Inside a fibre wall box, the installer needs an adjustable point near the incoming cable for a cable tie or an earth lead.

Take the M4 stud on the left wall as datum. It stands 8.5 mm proud of the wall's inner face. The cable, 10 mm across, rises vertically: its axis is 44 mm behind the stud and 30.5 mm in from the wall. Its gland nut's nearest corner comes to 15.5 mm from the wall, so stay closer to the wall than that.

The part must swing from upright to level towards the cable, and stay at any angle between once set, with one nut. The gland takes the cable's pull; this point sees only a hand-tightened tie. Dry air. 2,000 a year.

A flat lug with a bent end is enough, with a slot in that end for the tie. Its 4.5 mm eye turns on the stud, and one nut clamps it at the angle the installer wants.

I make it 43 mm from eye to end. Swung level, the hook then comes within about 1 mm of the cable's axis, measured along the wall. The hook stands 11 mm off the wall, which leaves 4.5 mm to the gland nut. A plain hook doesn't hold a tie: the strap lies flat on the wall, so no tie passes behind it, and the cable's near side is 14.5 mm further out than the hook's tip, so a tie looped round the hook slips off. The hook therefore has a slot for the tie, 5 mm long across the strip and 2 mm wide, with its middle 8 mm off the wall; it is cut with the outline. A tie 3.6 mm wide goes through it and round the cable, and the 2 mm of hook beyond the slot keep it from slipping off.

The strip is 12 mm wide, with a round end at the eye so that it looks and clamps the same at every angle. The hook's corners are rounded by 2 mm to spare the tie.

With only a hand-tightened tie to hold, 1.5 mm DC01 will do. It is laser-cut, bent, tumbled to take off burrs and zinc-plated, which also keeps the face bare for an earth lead.

CAD program (CadQuery, mm):

```python
"""Anchor link. A lug that is swung on its stud and locked by its nut. Origin: in its eye."""

import cadquery as cq

T = 1.5
BEND = 2 * T
LINK_L, LINK_W, LINK_HOOK = 43, 12, 11
TIE_SLOT, TIE_SLOT_UP = (5, 2), 8  # length across the strip and width; height of its middle off the wall
CLEAR = {4: 4.5, 5: 5.5}

# The strap with its square bend and leg, drawn from the side
strap = (
    cq.Workplane("XZ")
    .moveTo(0, 0)
    .lineTo(LINK_L - BEND, 0)
    .tangentArcPoint((LINK_L, BEND), relative=False)
    .lineTo(LINK_L, LINK_HOOK)
    .lineTo(LINK_L - T, LINK_HOOK)
    .lineTo(LINK_L - T, BEND)
    .tangentArcPoint((LINK_L - BEND, T), relative=False)
    .lineTo(0, T)
    .close()
    .extrude(LINK_W / 2, both=True)
    .edges("|X and >Z")
    .fillet(2)
)

# The round end about the eye
end = (
    cq.Workplane("XY")
    .moveTo(0, -LINK_W / 2)
    .threePointArc((-LINK_W / 2, 0), (0, LINK_W / 2))
    .close()
    .extrude(T)
)

eye = cq.Workplane("XY").circle(CLEAR[4] / 2).extrude(T)

# The slot through the hook, for a cable tie
slot = cq.Workplane("YZ", origin=(LINK_L - T, 0, TIE_SLOT_UP)).rect(*TIE_SLOT).extrude(T)

result = strap.union(end).cut(eye).cut(slot)
```
